- Shelf for the pump, strainer and valve block of a spraying robot, beside its tank.
- Datum: outer front corner of the frame; x inward, y rearward, in mm.
- It lies on three 30 mm square stainless tubes with level tops: a side rail (x 0 to 30), a front bar (y 0 to 30) and a cross bar (y 400 to 430). Nothing supports it on the tank's side.
- The tank's wall stands at x = 200.
- The units have M5 threads in their bases and are screwed from below: pump at x 100 and 160, y 70 and 160; strainer at x 100, y 300 and 360; valve block at x 49, y 80 and 200.
- Pump 3.2 kg, the others 1 kg together; bumps to 2 g.
- Wet with spray and hosed down.
- 50 a year.

Three edges can rest on tubes and the fourth hangs free over 370 mm, so the free edge decides the shape. I cut the shelf from 1.5 mm stainless 304, which welds straight to the frame, and bend a 15 mm lip up along that edge.

Half the pump's weight at 2 g is 31 N. In the middle of the span it gives 2.9 N m, and the lip alone, as a 15 x 1.5 mm strip, takes that at about 52 MPa.

The sheet is 188 x 415 mm. It laps 25 mm on to the rail and the cross bar and 20 mm on to the front bar, which leaves a ledge for the weld. The lip ends 7 mm short of the tank.

Eight 5.5 mm holes are cut with the outline, so the units need no marking out. One laser cut and one bend suit 50 a year, and a moved hole needs only a new cutting file.

The part in CadQuery (millimetres):

```python
"""Pump tray.

The places below are measured from the middle of the frame, x outward and y rearward; the brief's corner is at (425, -745).
The solid itself is centred on x = 0 and y = 0, with its underside on z = 0 and its lip on the -x side, towards the tank.
"""

import cadquery as cq

CLEAR = {3: 3.4, 4: 4.5, 5: 5.5, 6: 6.6, 8: 9.0, 10: 11.0}  # ISO 273 medium
TRAY_T, TRAY_X, TRAY_Y, TRAY_LIP = 1.5, (232, 420), (-735, -320), 15
PUMP_AT, PUMP_SCREWS = (295, -615), [(x, y) for x in (-30, 30) for y in (-60, 30)]
STRAINER_AT = (325, -415)
STRAINER_SCREWS = [(0, -30), (0, 30)]
VALVES_AT, VALVE_SCREWS = (376, -605), [(0, -60), (0, 60)]


def moved(at, points):
    return [(at[0] + x, at[1] + y) for x, y in points]


PUMP_TRAY_HOLES = moved(PUMP_AT, PUMP_SCREWS) + moved(STRAINER_AT, STRAINER_SCREWS) + moved(VALVES_AT, VALVE_SCREWS)
TRAY_MIDDLE = (sum(TRAY_X) / 2, sum(TRAY_Y) / 2)

width, length, t = TRAY_X[1] - TRAY_X[0], TRAY_Y[1] - TRAY_Y[0], TRAY_T
tray = (
    cq.Workplane("XZ")
    .polyline([
        (width / 2, 0),
        (-width / 2, 0),
        (-width / 2, TRAY_LIP),
        (t - width / 2, TRAY_LIP),
        (t - width / 2, t),
        (width / 2, t),
    ])
    .close()
    .extrude(length / 2, both=True)
    # the bend, outside and inside
    .edges(cq.selectors.NearestToPointSelector((-width / 2, 0, 0)))
    .fillet(2 * t)
    .edges(cq.selectors.NearestToPointSelector((t - width / 2, 0, t)))
    .fillet(t)
    .copyWorkplane(cq.Workplane("XY", origin=(0, 0, t)))
    .pushPoints([(x - TRAY_MIDDLE[0], y - TRAY_MIDDLE[1]) for x, y in PUMP_TRAY_HOLES])
    .hole(CLEAR[5])
)

result = tray
```
